Design the body of a cartridge valve that limits a small plunger pump to 210 bar and spills up to 2.4 l/min into the oil reservoir in which it stands. It screws into an M10 x 1 port with 13 mm of thread, on a 1 mm copper washer of 10 x 13.5 mm; from the face on that washer, it must pass a 16 mm hole in a partition 23 mm further out. It holds a 6 mm steel ball, a spring of 6.4 mm outside diameter compressed to 13 mm, and an M8 setting screw with lock nut, so that the pressure can be set on the bench; 3,000 are made a year.

The ball hammers on its seat whenever the valve spills, so seat and guide must be hard while the threads stay tough. I turn the body from 16MnCr5, case harden and grind seat and guide, and leave the threads soft.

Bright hexagon of 13 mm across flats supplies the spanner flats without milling, and its 15 mm corners pass the 16 mm hole. A 3 mm inlet leads to a reamed seat of 2.3 mm. At 210 bar the ball lifts at 4.15 mm² x 21 MPa = 87 N, which a small spring can hold.

The guide is 6.1 mm, only 0.1 mm over the ball, so the ball returns squarely. A 3 mm cross hole beside the ball lets the oil out. Behind it the bore opens to 6.8 mm for the spring, then to 11 mm of M8 thread. The nose is 12 mm long, less than the port's thread.

The model, in build123d:

```python
"""Relief body. Cartridge of the relief valve, M10 x 1; it is set to 210 bar on the bench and locked. Origin at its shoulder"""

from math import dist, radians, tan
from build123d import *

RELIEF_BALL = 6
RELIEF_SEAT_D = 2.3
RELIEF_SEAT = 2
RELIEF_FLATS = 13
RELIEF_L = 28
RELIEF_NOSE = 12
RELIEF_THREAD = 11
RELIEF_VENT = 4
RELIEF_VENT_D = 3
RELIEF_INLET_D, RELIEF_GUIDE_D, RELIEF_GUIDE = 3, RELIEF_BALL + 0.1, 6.5
Y = Vector(0, 1, 0)
Z = Vector(0, 0, 1)


def outline(points, plane=Plane.XY):
    """A closed sketch through (u, v) or (u, v, corner radius)."""
    with BuildSketch(plane) as sketch:
        Polygon(*[p[:2] for p in points], align=None)
        for p in points:
            if len(p) > 2:
                fillet(min(sketch.vertices(), key=lambda v: dist((v.X, v.Y), p[:2])), p[2])
    return sketch.sketch


def turn(profile, mode=Mode.ADD):
    """Revolves (radius, z) about Z."""
    revolve(outline(profile, Plane.XZ), Axis.Z, mode=mode)


def round_feature(profile, at, way, mode):
    """Revolves (radius, height) about the way, at one place or at each of a list of places."""
    with BuildPart(mode=Mode.PRIVATE) as feature:
        turn(profile)
    add([Plane(place, z_dir=way) * feature.part for place in (at if isinstance(at, list) else [at])], mode=mode)


def boss(at, way, d, length, draft=0.0, mode=Mode.ADD):
    """A round boss, or with Mode.SUBTRACT a flat-bottomed pocket; it narrows along way by the draft."""
    round_feature([(0, 0), (d / 2, 0), (d / 2 - length * tan(radians(draft)), length), (0, length)], at, way, mode)


def pocket(at, way, d, depth, draft=0.0):
    boss(at, way, d, depth, draft, Mode.SUBTRACT)


def drill(at, way, d, depth, angle=140):
    """A drilled hole with its point."""
    round_feature([(0, 0), (d / 2, 0), (d / 2, depth), (0, depth + d / 2 / tan(radians(angle / 2)))], at, way, Mode.SUBTRACT)


room, guide, seat, start = 3.4, RELIEF_GUIDE_D / 2, RELIEF_SEAT_D / 2, RELIEF_L - RELIEF_THREAD
with BuildPart() as body:
    with BuildSketch():
        RegularPolygon(RELIEF_FLATS / 2, 6, major_radius=False)
    extrude(amount=RELIEF_L)
    turn([(0, -RELIEF_NOSE), (4.3, -RELIEF_NOSE), (5, 0.7 - RELIEF_NOSE), (5, -2), (4.3, -2), (4.3, 0), (0, 0)])
    # The ball runs in a close guide, and seats on the hard edge between a reamed hole and the ground floor
    turn([(0, 0), (seat, 0), (seat, RELIEF_SEAT), (guide, RELIEF_SEAT), (guide, RELIEF_GUIDE), (room, RELIEF_GUIDE), (room, start), (4, start),
          (4, RELIEF_L), (0, RELIEF_L)], Mode.SUBTRACT)
    drill((0, 0, -RELIEF_NOSE), Z, RELIEF_INLET_D, RELIEF_NOSE)
    pocket((0, -RELIEF_FLATS / 2, RELIEF_VENT), Y, RELIEF_VENT_D, RELIEF_FLATS)

result = body.part
```
